- Slows an air cylinder's piston before it meets the cover, by plugging the air's way out through the cover.
- One sits on each side of the piston, on a 14 mm stem, clamped between the piston and either a 20 mm rod shoulder, its edge chamfered 0.3 mm, or an M12 nut.
- Its seat on the piston lies 1 mm below the rim that meets the cover.
- From the cover's end face inward: a lip seal for a 26 mm plug, its lip 2.4 mm deep, then a chamber 29 mm across and at least 27 mm deep.
- Air should be trapped over about the last 19 mm of travel.
- It passes up to 1,963 N from piston to rod shoulder, or 1,649 N from piston to nut.
- 6,000 a year.

Working back from the seal gives the length. I want 19 mm of sealed travel, plus 2.4 mm to reach the lip, 2.5 mm of taper that does not seal yet, and 1 mm sunk in the piston. That makes 25 mm, and the tip still stops at least 3 mm short of the chamber's floor.

The nose tapers from 26 down to 24 mm, so it finds the lip and spreads it gently at speed. Behind the taper the ring is plain.

It also works as a spacer under load. Against the rod's shoulder about 119 mm² bears, so 1,963 N gives 16.5 MPa before the nut's clamping is added. The nut bears on less: its face may be only 16.6 mm across, which leaves about 40 mm² outside the bore's 15 mm chamfer, and 1,649 N gives 42 MPa there. Clamping presses harder: at 20 N m the nut pulls with about 8.3 kN, which adds 210 MPa on the same 40 mm². Steel takes that without creeping, and 11SMnPb30 turns quickly from bar. Drawn, it yields at about 375 MPa, so the nut must be kept to 20 N m: the 80 N m usual for an M12 would crush the ring's end. The bore is chamfered 0.5 mm at both ends to clear the shoulder's corner, and zinc plating covers the part.

The part in build123d (millimetres):

```python
"""Cushion ring."""

from build123d import *

LEAD = 0.5
STEM_D = 14
CUSHION_D = 26
CUSHION_L = 25
CUSHION_TAPER = 2.5


def half_section(points):
    """The half section through (radius, z) points, to be revolved about z; a third number rounds that corner."""
    with BuildSketch(Plane.XZ, mode=Mode.PRIVATE) as section:
        with BuildLine():
            Polyline(*[corner[:2] for corner in points], close=True)
        make_face()
        for r, z, rounding in (corner for corner in points if len(corner) == 3):
            fillet(vertices().sort_by_distance((r, z, 0))[0], rounding)
    return section.sketch


CUSHION_NOSE = [(CUSHION_D / 2 - 1, 0), (CUSHION_D / 2, CUSHION_TAPER)]

with BuildPart() as ring:
    revolve(half_section([(0, 0), *CUSHION_NOSE, (CUSHION_D / 2, CUSHION_L), (0, CUSHION_L)]), Axis.Z)
    Hole(STEM_D / 2)
    chamfer(ring.edges(Select.LAST).filter_by(GeomType.CIRCLE), LEAD)

result = ring.part
```
